The hood covers the front half of a classroom robot car, over the motor driver board. Pupils look through it and re-plug sensor leads by hand.

Datum: middle of the hood's upper front edge; x to the car's left, v rearward along the slope, mm. The hood rises rearward at 14°.
- Side walls with inner faces at x ±50, 3 thick. Each has slots 16.3 x 3.3 centred at v 23 and 64.
- An upright nose plate of 2.8 to 3.2 sheet has a tongue 40 wide that comes up vertically at v 4.8.
- Four plugs in a row, 10.1 wide and 2.5 deep, rise vertically at v 15.5 and need finger room.
- One 1.4 mm lead rises at x 32.5, v 44.
- A USB plug passes behind the hood: end before v 89.4.
- The board below gives off up to 2.4 W for seconds.
- Dry indoor use; 500 a year.

Pupils have to see the board, so the hood is clear blue 3 mm acrylic. It is flat and full of openings, which suits a laser.

It is 100 mm wide and 88.5 mm long, 0.9 mm short of the USB plug. Two 16 mm tabs on each side go through the walls and are cemented.

The nose plate's tongue crosses the hood at 14° and so needs more than its own thickness. For the thickest sheet that is 3.2 / cos 14° + 3.2 x tan 14° = 4.1 mm, and the slot is 4.2 mm wide.

The plug window runs from v 10 to 28.2 and widens from 19.4 to 23.6 mm. That leaves about 5 mm on each side of the plugs and 11 mm behind them for fingertips.

Behind it, two banks of six slots let warm air out. Each slot is 4.3 mm wide with 4.6 mm bars between. The second slot on the left also passes the single lead.

The model, in build123d:

```python
"""Hood, drawn flat: X is the brief's x and Y its v. Z = 0 is the underside, so the brief's datum lies at Z = 3."""

from math import radians, tan
from build123d import *

SIDES = (-1, 1)
SHEET, SHEET_TOLERANCE = 3, 0.2  # each sheet is gauged before it is cut
SLOT_PLAY = SHEET_TOLERANCE + 0.1  # the cement fills what is left
INNER_W = 100
NOSE_TONGUE_W = 40
HOOD_L = 88.5
HOOD_TABS, HOOD_TAB_L = (23, 64), 16
HOOD_SLOT_AT, HOOD_SLOT_W = 4.8, 4.2
HOOD_WINDOW = ((10, 9.7), (28.2, 11.8))  # (along the hood, half width) at its front and rear
LOUVRES, LOUVRE_FIRST, LOUVRE_PITCH, LOUVRE_W = 6, 33, 8.9, 4.3
LOUVRE_INNER, LOUVRE_INNER_FAN = 12.5, 7.5
LOUVRE_OUTER, LOUVRE_OUTER_FAN = 32.7, 13


def both(half):
    """A closed outline from its half on +y."""
    return [*((x, -y) for x, y in half), *half[::-1]]


def tab_row(places, length):
    """Tabs through both side plates, their tips chamfered as a lead-in."""
    with BuildSketch() as tabs:
        with Locations([(0, y) for y in places]):
            Rectangle(INNER_W + 2 * SHEET, length)
        chamfer(tabs.vertices(), 0.5)
    return tabs.sketch


def louvre_corners(k, side):
    start = k * LOUVRE_PITCH
    inner = [(side * (LOUVRE_INNER + s * tan(radians(LOUVRE_INNER_FAN))), LOUVRE_FIRST + s) for s in (start + LOUVRE_W, start)]
    outer = [(side * (LOUVRE_OUTER + s * tan(radians(LOUVRE_OUTER_FAN))), LOUVRE_FIRST + s) for s in (start, start + LOUVRE_W)]
    return (inner + outer)[::side]


with BuildPart() as plate:
    with BuildSketch():
        Rectangle(INNER_W, HOOD_L, align=(Align.CENTER, Align.MIN))
        add(tab_row(HOOD_TABS, HOOD_TAB_L))
        with Locations((0, HOOD_SLOT_AT)):
            Rectangle(NOSE_TONGUE_W + SLOT_PLAY, HOOD_SLOT_W, mode=Mode.SUBTRACT)
        Polygon(*[(-y, x) for x, y in both(HOOD_WINDOW)], align=None, mode=Mode.SUBTRACT)
        for side in SIDES:
            for k in range(LOUVRES):
                Polygon(*louvre_corners(k, side), align=None, mode=Mode.SUBTRACT)
    extrude(amount=SHEET)

result = plate.part
```
